This is the single first link of a scissor lamp arm; it also has to end the arm's travel. 3,000 a year.

Datum is the M6 clamp bolt at the root. There the link lies between two friction discs, 30 mm across, under 900 N. The first pivot is 92 mm away, an eyelet with a 9.9 mm collar. The collar leaves 2 mm for the link between its washers, and neighbouring strips there are 16 mm wide.

Two outer root links share the bolt, one in front and one behind. Each tapers from 16 mm radius at the bolt to 8 mm at 92 mm. The rear one's back face is at most 4.6 mm behind this link. Travel must end when the links stand 51.5 degrees apart. A 30 N pull on the lamp then puts up to 330 N on the stop, 32 mm from the bolt. The link also carries 4.6 N m from the arm's weight.

The washers fix the thickness at 2 mm. The outline follows the neighbours: 16 mm radius at the bolt, so the friction discs are fully backed, tapering to 8 mm at the pivot.

For the stop I bend a lug out of the link's own edge, which saves a pin and a rivet. It is 10 mm wide and starts 28.8 mm from the bolt, where its outer face meets the rear link's edge at 51.5 degrees. It reaches 6 mm behind the link, past the 4.6 mm of the rear link's back face. The 330 N acts about 4.2 mm from the link's middle plane. Taken squarely on the lug, that is 1,390 / 6.7 = about 210 MPa, safe in S355.

Relief cuts beside the lug let it bend without tearing, and its inside radius is one thickness. At 3,000 a year, laser cutting and one bend are enough. The 10 mm pivot hole runs on the collar with 0.1 mm of play; the bolt hole is 6.2 mm. Zinc plated.

The model, in CadQuery:

```python
"""Inner root link. Its lug is bent back, into the way of the rear outer root link."""

from math import acos, asin, cos, degrees, radians, sin
import cadquery as cq

PLATE = 2
BEND_R = 2
M6_CLEAR = 6.2
PITCH = 80
LINK_W = 16
COLLAR_HOLE = 10
ROOT_L = 92
ROOT_R = 16
OPEN, STOP_W, STOP_SIDE, STOP_HIGH = 60, 10, 10.5, 8  # a lug behind the inner root link ends the reach at this slope, well short of dead centre
OPEN_LEAN = degrees(asin(PITCH * cos(radians(OPEN)) / ROOT_L))  # of the root links, from upright
STOP_MEET = radians(2 * OPEN_LEAN) + asin((ROOT_R - LINK_W / 2) / ROOT_L)  # radians from the inner root link to the outer one's edge
STOP_AT = (ROOT_R + (STOP_SIDE + BEND_R + PLATE) * cos(STOP_MEET)) / sin(STOP_MEET)


def taper(length, r0, r1):
    """Two round ends, r0 at the origin and r1 at x = length, and their tangents."""
    normal = acos((r0 - r1) / length)
    c, s = cos(normal), sin(normal)
    return (
        cq.Workplane("XY")
        .moveTo(r0 * c, r0 * s)
        .threePointArc((-r0, 0), (r0 * c, -r0 * s))
        .lineTo(length + r1 * c, -r1 * s)
        .threePointArc((length + r1, 0), (length + r1 * c, r1 * s))
        .close()
    )


plate = (
    taper(ROOT_L, ROOT_R, LINK_W / 2)
    .moveTo(0, 0)
    .circle(M6_CLEAR / 2)
    .moveTo(ROOT_L, 0)
    .circle(COLLAR_HOLE / 2)
    .extrude(PLATE)
)

# bend reliefs
reliefs = (
    cq.Workplane("XY")
    .center(STOP_AT + STOP_W / 2, (PLATE - ROOT_R) / 2 - STOP_SIDE)
    .rect(STOP_W + 2 * PLATE, ROOT_R)
    .extrude(PLATE)
    .edges("|Z")
    .fillet(PLATE / 2)
)

outer = BEND_R + PLATE
diagonal = cos(radians(45))
lug = (
    cq.Workplane("YZ", origin=(STOP_AT, 0, 0))
    .moveTo(0, PLATE)
    .lineTo(-STOP_SIDE, PLATE)
    .threePointArc(
        (-STOP_SIDE - outer * diagonal, -BEND_R + outer * diagonal),
        (-STOP_SIDE - outer, -BEND_R),
    )
    .lineTo(-STOP_SIDE - outer, PLATE - STOP_HIGH)
    .lineTo(-STOP_SIDE - BEND_R, PLATE - STOP_HIGH)
    .lineTo(-STOP_SIDE - BEND_R, -BEND_R)
    .threePointArc(
        (-STOP_SIDE - BEND_R * diagonal, -BEND_R + BEND_R * diagonal),
        (-STOP_SIDE, 0),
    )
    .lineTo(0, 0)
    .close()
    .extrude(STOP_W)
)

result = plate.cut(reliefs).union(lug)
```
